The front ball bearing of a servo motor must not creep rearward out of its seat. This part holds its outer ring. It goes on from the rear, before the shaft. Measure from the outer ring's rear face.

- Outer ring: 52 mm outside, 43.9 mm inside. The bearing's shields lie 0.3 mm below its face and must not be touched.
- Turning parts inside it: inner ring 33.6 mm, shaft body 31 mm.
- Housing hub: a round recess 74.4 mm across, its floor 0.3 mm forward of the ring's face and its rim 2 mm rearward. Three M4 threads on a 63 mm circle, equally spaced, 12 mm deep.
- A spring pushes the bearing forward with 75 N; this part resists knocks the other way.
- Grease vapour, up to 130 °C.
- Yearly need: 2,000.

A flat ring does the whole job, so it is laser cut from 5 mm S355, drilled in a jig and zinc plated. No bending or turning is needed.

The outside, 74 mm, drops into the hub's recess with 0.2 mm all round. That centres the ring well enough for its 44 mm bore, which bears on the outer ring and leaves over 5 mm to the turning inner ring.

The recess floor is 0.3 mm below the bearing's face. The plate therefore lands on the bearing first, and the screws clamp the ring rather than the hub. The three 4.5 mm holes on the 63 mm circle have their centres 5.5 mm outside the bearing's edge. At 5 mm thick the plate is stiff over that short arm, and an M4 × 16 screw still has over 10 mm in the hub.

The part in CadQuery (millimetres):

```python
"""Bearing keeper."""

import cadquery as cq

KEEPER_D = 74
KEEPER_BORE = 44
KEEPER_T = 5
KEEPER_PCD = 63
M4_HOLE = 4.5

result = (
    cq.Workplane("XY")
    .circle(KEEPER_D / 2)
    .circle(KEEPER_BORE / 2)
    .polarArray(KEEPER_PCD / 2, 90, 360, 3)
    .circle(M4_HOLE / 2)
    .extrude(KEEPER_T)
)
```
